Each end of a small high-voltage cartridge fuse is held and fed by one of these. Datum: the M4 screw that stands up out of a flat live bar.

- The screw reaches 6.5 mm above the bar; a nut and lock washer go on it.
- The fuse lies parallel to the bar. Its ferrule is 20.6 mm in diameter, and the fuse ends 9 mm outward of the screw.
- The fuse is pushed in and pulled out from above by hand, many times.
- It may creep no more than 1.5 mm lengthways.
- Current is 0.5 A, at 4,160 V.
- 1,600 a year, all alike for both ends.

At half an ampere the section hardly matters. Phosphor bronze 0.76 mm thick springs well and conducts enough. A strip 16 wide is cut by laser, formed over a mandrel and tinned.

The jaws follow the ferrule from 45° below its middle to 25° above. There they are 2 × 9.8 × cos 25° = 17.8 mm apart when empty, so the ferrule has to spread the jaws to leave. Further up the lips flare to lead it in. Jaws bent to the ferrule's own size wouldn't press on it at all, and a loose contact arcs at this voltage. So they are bent 1 mm tighter, to a bore of 19.6 mm when empty. Each then bears on the ferrule's upper side with about 10 N, and the contact is to be tested.

The jaws are centred 18.5 over the bar, and the fuse's axis lies no lower. The ferrule then clears the screw's end by at least 1.7 mm, and the nut fits between the jaws' feet.

A tongue 5 wide and 14.5 high rises at the outer end, 1.1 mm beyond the fuse. It stops the creep. Turned about, the same clip serves the other end.

The model, in build123d:

```python
"""Primary clip. A tongue at its outer end keeps the fuse from creeping."""

import math
from build123d import *

CLEAR = {3: 3.4, 4: 4.5, 5: 5.5, 6: 6.6, 8: 9, 10: 11, 12: 13.5}  # clearance holes, ISO 273 medium
PRIMARY_FERRULE = 20.6
PRIMARY_CLIP_L, PRIMARY_CLIP_Z, PRIMARY_CLIP_T, PRIMARY_CLIP_R, PRIMARY_CLIP_STOP = 16, 18.5, 0.76, 1.6, (5, 14.5)
PRIMARY_CLIP_JAW, PRIMARY_CLIP_RUN = (45, 25), 1.4
PRIMARY_CLIP_GRIP = 1  # the empty jaws' bore is so much tighter than the ferrule, which spreads them
RIGHT = (1, 0, 0)
REAR = (0, 1, 0)
UP = (0, 0, 1)
ON_FLOOR = (Align.CENTER, Align.CENTER, Align.MIN)


def sin(degrees):
    return math.sin(math.radians(degrees))


def cos(degrees):
    return math.cos(math.radians(degrees))


def outline(corners):
    """A flat face through corners (u, v), or (u, v, radius) where they are rounded."""
    points, turns, edges = [Vector(c[0], c[1]) for c in corners], [], []
    for k, (corner, point) in enumerate(zip(corners, points)):
        radius = corner[2] if len(corner) > 2 else 0
        back, on = (points[k - 1] - point).normalized(), (points[(k + 1) % len(points)] - point).normalized()
        half = back.get_angle(on) / 2
        run = radius * cos(half) / sin(half) if radius else 0
        turns.append((point + back * run, point + (back + on).normalized() * (radius / sin(half) - radius) if radius else None, point + on * run))
    for (start, middle, end), (following, _, _) in zip(turns, turns[1:] + turns[:1]):
        if middle is not None:
            edges.append(Edge.make_three_point_arc(start, middle, end))
        if (following - end).length > 1e-6:
            edges.append(Edge.make_line(end, following))
    face = Face(Wire(edges))
    return face if face.normal_at().Z > 0 else -face


def folded(path, thickness, radius):
    """The corners of a bent strip's section: path runs along one face, with the metal on its left; a point may carry its own inside radius."""
    points = [Vector(p[0], p[1]) for p in path]
    ways = [(b - a).normalized() for a, b in zip(points, points[1:])]
    lefts = [Vector(-way.Y, way.X) for way in ways]
    near, far = [], []
    for k, point in enumerate(points):
        before, after = lefts[max(k - 1, 0)], lefts[min(k, len(lefts) - 1)]
        across = point + (before + after) * (thickness / (1 + before.dot(after)))
        turn, inside = before.cross(after).Z, path[k][2] if len(path[k]) > 2 else radius
        radii = (0, 0) if abs(turn) < 1e-9 else (inside + thickness, inside) if turn > 0 else (inside, inside + thickness)
        near.append((point.X, point.Y, radii[0]))
        far.append((across.X, across.Y, radii[1]))
    return near + far[::-1]


def about(size, middle=0):
    return middle - size / 2, middle + size / 2


def along_x(corners, x, mode=Mode.ADD):
    """Extrudes a sketch in y, z from x[0] to x[1]."""
    extrude(Plane.YZ.offset(x[0]) * outline(corners), amount=x[1] - x[0], dir=RIGHT, mode=mode)


def along_y(corners, y, mode=Mode.ADD):
    """Extrudes a sketch in x, z from y[0] to y[1]."""
    extrude(Plane.XZ.offset(-y[0]) * outline(corners), amount=y[1] - y[0], dir=REAR, mode=mode)


def facing(point, way):
    """A place at the point whose z points that way."""
    return Plane(origin=point, z_dir=way).location


def bosses(diameter, length, way, points, mode=Mode.ADD):
    with Locations(*[facing(point, way) for point in points]):
        Cylinder(diameter / 2, length, align=ON_FLOOR, mode=mode)


def holes(diameter, depth, way, points):
    bosses(diameter, depth, way, points, Mode.SUBTRACT)


def clip_section(bore, centre, thickness, bend, jaw, run, belly):
    """A fuse clip. jaw: the degrees under and over the ferrule's middle at which it bears; from there it runs on straight, and flares above; belly: its radius between them."""
    radius, (low, high) = bore / 2, jaw
    reach, slant = radius / cos((low + high) / 2), (high - low) / 2
    waist = (radius * cos(low) - run * sin(low), centre - radius * sin(low) - run * cos(low))
    throat = (radius * cos(high) - 1.2 * run * sin(high), centre + radius * sin(high) + 1.2 * run * cos(high))
    side = [(throat[0] + 0.2 * radius, throat[1] + 0.3 * radius), throat, (reach * cos(slant), centre + reach * sin(slant), belly), waist, (waist[0], thickness)]
    return folded(side + [(-x, *rest) for x, *rest in side[::-1]], thickness, bend)


(width, height), edge = PRIMARY_CLIP_STOP, -PRIMARY_CLIP_L / 2
back = edge - PRIMARY_CLIP_R - PRIMARY_CLIP_T - 0.5
bore = PRIMARY_FERRULE - PRIMARY_CLIP_GRIP
with BuildPart() as clip:
    along_y(clip_section(bore, PRIMARY_CLIP_Z, PRIMARY_CLIP_T, PRIMARY_CLIP_R, PRIMARY_CLIP_JAW, PRIMARY_CLIP_RUN, bore / 2), about(PRIMARY_CLIP_L))
    along_x(folded([(back, height), (back, 0), (edge, 0)], PRIMARY_CLIP_T, PRIMARY_CLIP_R), about(width))
    holes(CLEAR[4], PRIMARY_CLIP_T, UP, [(0, 0, 0)])

result = clip.part
```
